- Torso, feet and chassis of a 350 g penguin robot that pushes a 40–43 mm ball; indoors, 200 a year.
- Datum: floor under the axle's middle; x along the axle, y rearward, z up; mm.
- Two upright gear motors, 22.5x18.8: shafts z 32.5, tips x ±42; inner faces x ±14.2; M3 holes z 53, 17.5 apart; 4x2 peg z 43.5.
- Tyres 65, inner faces x ±39.5; 2 N each at x ±52.
- Battery 30x15x55, upright, from below: centre y −21.5, base z 13.9; socket flange 23.5x8 at z 30, y 1, holes 17 apart.
- Battery door: top z 11, tongue 17.5x2 to y −32, M3 screw y 23.
- Neck ring: sits at z 88; skirt 70.5 across, 11.5 deep; front screw z 81; keyed 26° left of front.
- Rear cover: 75 across, from z 62, screw z 67.
- Four pairs of 1.3 mm leads, standing to z 86.

The motors set the torso. Their outer corners lie at most 34.9 mm from the centre, so a 71 mm bore clears them by at least 0.6 mm. With a 2 mm wall the tube is 75 mm across and stays 2 mm off the tyres.

The shaft tips reach well outside that bore, so both sides are slotted up to the rim and the motors slide down from above. Seats 8.5 mm thick take them. Nuts drop into slots 2.6 mm behind each face, and a groove stops the peg with the bolt holes in line. The wheel's 76 N mm stresses a seat by less than 1 MPa.

The battery sleeve is 31 x 16 mm, giving 0.5 mm a side. Between the feet, a pocket of 24 mm radius takes the largest ball, whose widest point meets the web's upright face.

So many seats, slots and hollows in one piece suit filament printing in PLA, upright on the soles. The belly, arch and sleeve need supports.

The model, in CadQuery:

```python
"""Body."""

import math
import cadquery as cq

WALL = 2
FIT = 0.25  # a side, where one print slips into another
EDGE = 0.4  # chamfer along the seams
LEAD_IN = 0.6
BODY_R = 37.5
BODY_BOTTOM = 11
BODY_TOP = 88
BELLY_EDGE = 0.8
BORE_R = BODY_R - WALL
FLOOR = BODY_BOTTOM + WALL
SKIRT_R = BORE_R - FIT
LIP_H = 3
LIP_FROM = 24  # degrees behind the axle, where the rear cover's lip starts
COVER_BOTTOM = 62
WINDOW_HALF = 10.5  # the side windows, and the rear cover's front edges
WINDOW_BOTTOM = 48
HUB_SLOT = 12
KEY_ANGLE, KEY_W, KEY_H = -64, 3, 5  # clocks the neck ring
FOOT_TOP = 30
FOOT_W = 17  # over the three toes
TOE_X, TOE_Y = 36, -51  # middle of the tip
FOOT_SPLAY = 35
FOOT_L = 38  # from the tip back into the body
FOOT_ROUND = 4.5
FOOT_SINK = 1.8  # the sole cuts the lower round short
TOE_TOP_R, TOE_BOTTOM_R = 8, 5.5
TOE_PITCH, TOE_GROOVE_W, TOE_GROOVE_DEPTH = 5, 1.6, 1.1
POCKET_R, POCKET_ANGLE = 24, 38  # back of the ball pocket, and its flanks from the axle's direction
HEEL_Y, HEEL_ANGLE = -26, 35  # where the soles end and rise to the belly
FOOT_BLEND = 3
ARCH_W, ARCH_H, ARCH_R, ARCH_Y = 29, 7.4, 2, -46
SHELL_HEAD_D = 7.6
SHELL_CLEAR, SHELL_PILOT = 3.8, 2.8
INNER_CLEAR, INNER_PILOT = 3.5, 2.4
SCREW_L = 10
SPOT = 0.2  # depth of the flat seat under a head
CHEST_SCREW_Z = 81
COVER_SCREW_Z = 67
TAB_W, TAB_T, TAB_ANGLE = 9, 8.5, 16  # the blocks that these screws bite into
TAB_R = BORE_R - 0.1  # the wall that a screw draws lies on them
SKIRT_BOTTOM = CHEST_SCREW_Z - TAB_W / 2
TYRE_R = 32.5
AXLE_Z = TYRE_R
TT_SHOULDER = -26.3
TT_HOLE_X = -20.5
TT_HOLE_PITCH = 17.5
TT_PEG_D, TT_PEG_H, TT_PEG_X = 4, 2, -11
MOTOR_X = 14.2  # face of each motor seat
SEAT_T, SEAT_W = 8.5, 27
BOLT_CLEAR = 3.4
BOLT_HEAD_D = 5.6
NUT_SLOT_AF, NUT_SLOT_T, NUT_WALL = 5.7, 4.3, 2.6  # each nut drops into a slot, this wall's thickness behind the seat's face
BOLT_Z = AXLE_Z - TT_HOLE_X
SEAT_TOP = AXLE_Z - TT_SHOULDER
BATTERY_W, BATTERY_T, BATTERY_H = 30, 15, 55
BATTERY_Y, BATTERY_PLAY = -21.5, 0.5
PAD_FITTED = 2.9
BATTERY_Z = BODY_BOTTOM + PAD_FITTED
SLEEVE_W, SLEEVE_TOP = BATTERY_W + 2 * BATTERY_PLAY, BATTERY_Z + BATTERY_H
SLEEVE_FRONT, SLEEVE_REAR = BATTERY_Y - BATTERY_T / 2 - BATTERY_PLAY, BATTERY_Y + BATTERY_T / 2 + BATTERY_PLAY
BAY_W, BAY_REAR, BAY_TOP = 16, 16.5, 30  # room for the battery's plug and two fingers
INLET_Y = 1
INLET_L = 23.5
INLET_W = 8
INLET_HOLES = 17
TONGUE_W = 17.5
TONGUE_L = 2.5
DOOR_SCREW_Y = 23
DOOR_SCREW_L = 8
INSERT_D = 4
XH = dict(pitch=2.5, end=2.45, front=2.35, back=3.4, high=7, drill=1)  # JST XH socket
PH = dict(pitch=2, end=1.95, front=1.7, back=2.8, high=6, drill=0.8)  # JST PH socket
SOCKETS = {"right": (PH, 2, -15.2), "battery": (XH, 2, -6.7), "panel": (XH, 3, 6), "left": (PH, 2, 15.4)}  # series, pins, x
COMB_FRONT, COMB_T, COMB_TOP = 21.4, 5, 86  # grips the four pairs of leads, and stands them up
COMB_PITCH, COMB_SLOT, COMB_THROAT, COMB_LIP = 3.2, 1.4, 1, 0.6
SLACK_Z = 52  # the leads hang in loops under the comb, so that a motor or the rear cover comes away with them on


def toe_plane():
    """At the middle of the left foot's tip, on the floor: x along the foot, y up."""
    s, c = math.sin(math.radians(FOOT_SPLAY)), math.cos(math.radians(FOOT_SPLAY))
    return cq.Plane(origin=(TOE_X, TOE_Y, 0), xDir=(s, -c, 0), normal=(-c, -s, 0))


def feet_form():
    """Both feet and the web between them, whose front is the ball pocket."""
    toe = toe_plane()
    inner, outer, heel = (toe.toWorldCoords(p).toTuple()[:2] for p in ((0, 0, FOOT_W / 2), (0, 0, -FOOT_W / 2), (-FOOT_L, 0, -FOOT_W / 2)))
    other = lambda p: (-p[0], p[1])
    flank = math.radians(POCKET_ANGLE)
    apex = inner[1] + inner[0] * math.tan(flank)
    pocket_end = (POCKET_R * math.sin(flank), apex - POCKET_R * math.tan(flank) * math.sin(flank))
    feet = (
        cq.Workplane("XY", origin=(0, 0, -FOOT_SINK))
        .moveTo(*other(inner))
        .lineTo(*other(pocket_end))
        .threePointArc((0, apex - POCKET_R / math.cos(flank) + POCKET_R), pocket_end)
        .lineTo(*inner)
        .lineTo(*outer)
        .lineTo(*heel)
        .lineTo(*other(heel))
        .lineTo(*other(outer))
        .close()
        .extrude(FOOT_TOP + FOOT_SINK)
    )
    tips = lambda z: lambda e: e.geomType() == "LINE" and abs(abs(e.Center().x) - TOE_X) < 0.1 and abs(e.Center().z - z) < 0.1
    feet = feet.edges().filter(tips(FOOT_TOP)).fillet(TOE_TOP_R)
    feet = feet.edges().filter(tips(-FOOT_SINK)).fillet(TOE_BOTTOM_R)
    upright = lambda f: abs(f.normalAt().z) < 0.01 and abs(abs(f.Center().x) - TOE_X) > 0.1 and f.Center().y < heel[1] - 1
    # all round the flanks, but not where they run into the back of the pocket
    rim = lambda e: e.Center().y < heel[1] - 1 and abs(abs(e.Center().x) - pocket_end[0]) > 0.1
    feet = feet.faces().filter(upright).edges().filter(rim).fillet(FOOT_ROUND)
    feet = feet.cut(cq.Workplane("XY").rect(4 * BODY_R, 4 * BODY_R).extrude(-2 * FOOT_SINK))
    arch = [  # the arch widens toward the heels to pass the battery
        cq.Sketch().rect(width, 2 * ARCH_H).vertices().fillet(ARCH_R).moved(cq.Location((0, 0, -y)))
        for y, width in ((ARCH_Y, ARCH_W), (SLEEVE_FRONT - LEAD_IN, SLEEVE_W), (0, SLEEVE_W))
    ]
    feet = feet.cut(cq.Workplane("XZ").placeSketch(*arch).loft(ruled=True))
    heels = (  # the heels rise to the belly
        cq.Workplane("YZ")
        .polyline([(HEEL_Y, 0), (0, 0), (0, -HEEL_Y * math.tan(math.radians(HEEL_ANGLE)))])
        .close()
        .extrude(BODY_R, both=True)
    )
    return feet.cut(heels)


def toe_grooves():
    """Two V-grooves down the tip of each foot, running out in its top."""
    toe, cuts = toe_plane(), []
    way = [(-TOE_BOTTOM_R - 2, -FOOT_SINK), (0, -FOOT_SINK), (0, FOOT_TOP - 0.8), (-2.5 * TOE_TOP_R, FOOT_TOP + 2)]
    for offset in (-TOE_PITCH / 2, TOE_PITCH / 2):
        points = [toe.toWorldCoords((x, y, offset)) for x, y in way]
        path = cq.Wire.makePolygon(points).fillet((TOE_BOTTOM_R + TOE_TOP_R) / 2)
        groove = (
            cq.Workplane(cq.Plane(origin=points[0], xDir=toe.zDir, normal=toe.xDir))
            .polyline([(-0.25, -TOE_GROOVE_DEPTH), (0.25, -TOE_GROOVE_DEPTH), (TOE_GROOVE_W, TOE_GROOVE_DEPTH), (-TOE_GROOVE_W, TOE_GROOVE_DEPTH)])
            .close()
            .sweep(path)
        )
        cuts += [groove, groove.mirror("YZ")]
    return cuts


BOLTS = [(side, y) for side in (-1, 1) for y in (-TT_HOLE_PITCH / 2, TT_HOLE_PITCH / 2)]


def axle(side, x):
    """The plane across the axle at x from the middle, facing outward on that side; its own x points down."""
    return cq.Plane(origin=(side * x, 0, AXLE_Z), xDir=(0, 0, -1), normal=(side, 0, 0))


def bolt_plane(side, y, x):
    return cq.Plane(origin=(side * x, y, BOLT_Z), xDir=(0, 0, 1), normal=(side, 0, 0))


def meets_feet(edge):
    """Whether the edge lies where the feet leave the body's wall."""
    p = edge.positionAt(0.5)
    return abs(math.hypot(p.x, p.y) - BODY_R) < 0.01 and BODY_BOTTOM + 2 * BELLY_EDGE < p.z < FOOT_TOP + 1


body = cq.Workplane("XY", origin=(0, 0, BODY_BOTTOM)).circle(BODY_R).extrude(BODY_TOP - BODY_BOTTOM)
body = body.edges(">Z").chamfer(EDGE)
body = body.edges("<Z").chamfer(BELLY_EDGE)
body = body.union(feet_form())
body = body.edges().filter(meets_feet).fillet(FOOT_BLEND)
for groove in toe_grooves():
    body = body.cut(groove)
body = body.cut(cq.Workplane("XY", origin=(0, 0, FLOOR)).circle(BORE_R).extrude(BODY_TOP))
body = body.faces(">Z").edges(cq.selectors.RadiusNthSelector(0)).chamfer(LEAD_IN)

# step for the rear cover, side windows for the motor bolts, slots for the hubs
step = cq.Workplane("YZ", origin=(0, -WINDOW_HALF, COVER_BOTTOM)).rect(2 * BODY_R, BODY_TOP, centered=False).extrude(BODY_R + 1, both=True)
windows = (
    cq.Workplane("YZ", origin=(0, 0, WINDOW_BOTTOM + BODY_TOP / 2))
    .rect(2 * WINDOW_HALF, BODY_TOP)
    .extrude(BODY_R + 1, both=True)
    .edges("|X")
    .fillet(1)
)
hubs = (
    cq.Workplane("YZ", origin=(0, 0, WINDOW_BOTTOM))
    .slot2D(2 * (WINDOW_BOTTOM - AXLE_Z) + HUB_SLOT, HUB_SLOT, 90)
    .extrude(BODY_R + 1, both=True)
)
heads = (
    cq.Workplane("YZ")
    .pushPoints([(y, BOLT_Z) for _, y in BOLTS[:2]])
    .circle(BOLT_HEAD_D / 2 + 0.6)
    .extrude(BODY_R + 1, both=True)
)
body = body.cut(step).cut(windows).cut(hubs).cut(heads)

# lip and screw block for the rear cover
lip = (
    cq.Workplane("XZ")
    .polyline([
        (BORE_R + 1, COVER_BOTTOM - 5), (BORE_R + 1, COVER_BOTTOM), (SKIRT_R, COVER_BOTTOM), (SKIRT_R, COVER_BOTTOM + LIP_H - LEAD_IN),
        (SKIRT_R - LEAD_IN, COVER_BOTTOM + LIP_H), (SKIRT_R - WALL, COVER_BOTTOM + LIP_H), (SKIRT_R - WALL, COVER_BOTTOM - 1.5),
    ])
    .close()
    .revolve(180 - 2 * LIP_FROM, (0, 0, 0), (0, 1, 0))
    .rotate((0, 0, 0), (0, 0, 1), LIP_FROM)
)
body = body.union(lip)
top = COVER_SCREW_Z + TAB_W / 2
tab = (
    cq.Workplane("YZ")
    .polyline([
        (BORE_R + 1, COVER_BOTTOM - TAB_T - 2), (BORE_R + 1, COVER_BOTTOM - 1), (TAB_R, COVER_BOTTOM - 1), (TAB_R, top - LEAD_IN),
        (TAB_R - LEAD_IN, top), (TAB_R - TAB_T, top), (TAB_R - TAB_T, COVER_BOTTOM),
    ])
    .close()
    .revolve(TAB_ANGLE, (0, 0, 0), (0, 1, 0))
    .rotate((0, 0, 0), (0, 0, 1), -TAB_ANGLE / 2)
)
body = body.union(tab)

# key for the neck ring
top = SKIRT_BOTTOM + KEY_H
key = (
    cq.Workplane("XZ")
    .polyline([(BORE_R + 1, SKIRT_BOTTOM - KEY_H), (BORE_R + 1, top), (BORE_R - 1, top), (BORE_R - WALL, top - 1), (BORE_R - WALL, SKIRT_BOTTOM - 1)])
    .close()
    .extrude(KEY_W / 2, both=True)
    .rotate((0, 0, 0), (0, 0, 1), KEY_ANGLE)
)
body = body.union(key)

# comb for the leads, on a corbel in front of the screw block
root, shelf, rear, top = BORE_R + FIT, COVER_BOTTOM - 1, COMB_FRONT + COMB_T, COVER_SCREW_Z + TAB_W / 2
comb = (
    cq.Workplane("YZ")
    .polyline([
        (root, shelf - WALL - root + COMB_FRONT), (root, shelf), (rear + WALL, shelf), (rear + WALL, top), (rear, top + WALL), (rear, COMB_TOP),
        (COMB_FRONT, COMB_TOP), (COMB_FRONT, shelf - WALL),
    ])
    .close()
    .extrude(((len(SOCKETS) + 1) * COMB_PITCH - COMB_SLOT) / 2, both=True)
)
slot_y = COMB_FRONT + COMB_LIP + COMB_SLOT
slots = (
    cq.Workplane("XY", origin=(0, slot_y, SLACK_Z))
    .rarray(COMB_PITCH, 1, len(SOCKETS), 1)
    .slot2D(2 * COMB_SLOT, COMB_SLOT, 90)
    .extrude(COMB_TOP - SLACK_Z)
)
throats = (
    cq.Workplane("XY", origin=(0, slot_y - COMB_T / 2, SLACK_Z))
    .rarray(COMB_PITCH, 1, len(SOCKETS), 1)
    .rect(COMB_THROAT, COMB_T)
    .extrude(COMB_TOP - SLACK_Z)
)
body = body.union(comb).cut(slots).cut(throats)

# motor seats, and the battery's sleeve, whose walls and roof screen it from the motors
seats = (
    cq.Workplane("XY", origin=(0, 0, FLOOR))
    .rect(2 * MOTOR_X, SEAT_W)
    .rect(2 * (MOTOR_X - SEAT_T), SEAT_W - 2 * WALL)
    .extrude(SEAT_TOP - FLOOR)
)
body = body.union(seats)
sleeve_h = SLEEVE_TOP + WALL - FLOOR
sleeve = (
    cq.Workplane("XY", origin=(0, SLEEVE_REAR + WALL - 0.3 - BODY_R / 2, FLOOR))
    .rect(SLEEVE_W + 2 * WALL, BODY_R)
    .extrude(sleeve_h)
)
front = (0, SLEEVE_FRONT - BATTERY_T / 2, FLOOR)
ribs = (  # two ribs stand at its front
    cq.Workplane("XY", origin=front)
    .rarray(TONGUE_W + 2 * FIT + WALL, 1, 2, 1)
    .rect(WALL, BATTERY_T)
    .extrude(sleeve_h)
)
sleeve = (
    sleeve.cut(cq.Workplane("XY", origin=front).rect(SLEEVE_W, BATTERY_T).extrude(sleeve_h))
    .union(ribs)
    .intersect(cq.Workplane("XY", origin=(0, 0, FLOOR)).circle(BORE_R + WALL / 2).extrude(sleeve_h))
)
body = body.union(sleeve)
hollow = (  # it opens downward, into the recess for the door
    cq.Workplane("YZ")
    .polyline([
        (SLEEVE_FRONT - LEAD_IN, 0), (0, 0), (0, BODY_BOTTOM), (SLEEVE_REAR + LEAD_IN, BODY_BOTTOM), (SLEEVE_REAR, BODY_BOTTOM + LEAD_IN),
        (SLEEVE_REAR, SLEEVE_TOP), (SLEEVE_FRONT, SLEEVE_TOP), (SLEEVE_FRONT, ARCH_H + LEAD_IN), (SLEEVE_FRONT - LEAD_IN, ARCH_H),
    ])
    .close()
    .extrude(SLEEVE_W / 2, both=True)
)
ledge = (  # ledge for the door's tongue
    cq.Workplane("XY", origin=(0, SLEEVE_FRONT, BODY_BOTTOM - WALL))
    .box(TONGUE_W + 2 * FIT, 2 * (TONGUE_L + 2 * FIT), 2 * WALL, centered=(True, True, False))
)
body = body.cut(hollow).cut(ledge)

# bay for the battery's plug, whose fixed half is screwed up under the two seats, and boss for the door's insert
bay = (
    cq.Workplane("XY", origin=(0, (BAY_REAR + BATTERY_Y) / 2, BODY_BOTTOM))
    .rect(BAY_W, BAY_REAR - BATTERY_Y)
    .extrude(BAY_TOP - BODY_BOTTOM)
    .edges("|Z")
    .fillet(WALL)
)
inlet = (
    cq.Workplane("XY", origin=(0, INLET_Y, BODY_BOTTOM))
    .rect(INLET_L + 2 * FIT, INLET_W + 2 * FIT)
    .extrude(BAY_TOP - BODY_BOTTOM)
)
body = body.cut(bay).cut(inlet)
body = (
    body.copyWorkplane(cq.Workplane(cq.Plane(origin=(0, INLET_Y, BAY_TOP), xDir=(1, 0, 0), normal=(0, 0, -1))))
    .pushPoints([(-INLET_HOLES / 2, 0), (INLET_HOLES / 2, 0)])
    .cskHole(INNER_PILOT, INNER_CLEAR, 90, SCREW_L)
)
door_screw = (0, DOOR_SCREW_Y, BODY_BOTTOM)
body = body.union(cq.Workplane("XY", origin=door_screw).circle(INSERT_D / 2 + WALL + FIT).extrude(DOOR_SCREW_L + WALL))
body = body.cut(cq.Workplane("XY", origin=door_screw).circle(INSERT_D / 2).extrude(DOOR_SCREW_L))

for side in (-1, 1):  # each motor's peg slides down a groove, whose end stops it with the bolt holes in line
    peg_w = TT_PEG_D + 2 * FIT
    body = body.cut(
        cq.Workplane(axle(side, MOTOR_X))
        .center(AXLE_Z - SEAT_TOP, 0)
        .slot2D(2 * (TT_PEG_X - FIT - AXLE_Z + SEAT_TOP) + peg_w, peg_w)
        .extrude(-TT_PEG_H - FIT)
    )
body = (
    body.edges()
    .filter(
        lambda e: e.geomType() == "LINE"
        and abs(e.Center().z - SEAT_TOP) < 0.01
        and abs(e.Center().y) < SEAT_W / 2 - WALL
        and MOTOR_X - TT_PEG_H - 2 * FIT < abs(e.Center().x) < MOTOR_X + FIT
    )
    .chamfer(LEAD_IN)
)

for side, y in BOLTS:  # a wall at either face and the V of its slot hold each nut in line with its bolt
    bolt = cq.Workplane(bolt_plane(side, y, MOTOR_X)).circle(BOLT_CLEAR / 2).extrude(-SEAT_T)
    nut = (
        cq.Workplane(bolt_plane(side, y, MOTOR_X - NUT_WALL))
        .polygon(6, NUT_SLOT_AF / math.cos(math.radians(30)))
        .extrude(-NUT_SLOT_T)
    )
    slot = (
        cq.Workplane(bolt_plane(side, y, MOTOR_X - NUT_WALL))
        .center((SEAT_TOP - BOLT_Z) / 2, 0)
        .rect(SEAT_TOP - BOLT_Z, NUT_SLOT_AF)
        .extrude(-NUT_SLOT_T)
    )
    mouth = (
        cq.Workplane("XY", origin=(side * (MOTOR_X - NUT_WALL - NUT_SLOT_T / 2), y, SEAT_TOP - EDGE))
        .rect(NUT_SLOT_T, NUT_SLOT_AF)
        .workplane(offset=EDGE)
        .rect(NUT_SLOT_T + 2 * EDGE, NUT_SLOT_AF + 2 * EDGE)
        .loft()
    )
    body = body.cut(bolt).cut(nut).cut(slot).cut(mouth)

chest = (0, SPOT - BODY_R, CHEST_SCREW_Z)
body = body.cut(cq.Workplane("XZ", origin=chest).circle(SHELL_HEAD_D / 2 + SPOT).extrude(1))
body = body.cut(cq.Workplane("XZ", origin=chest).circle(SHELL_CLEAR / 2).extrude(-WALL - 1))
body = body.cut(cq.Workplane("XZ", origin=(0, BODY_R - SPOT, COVER_SCREW_Z)).circle(SHELL_PILOT / 2).extrude(SCREW_L + 1))

result = body
```
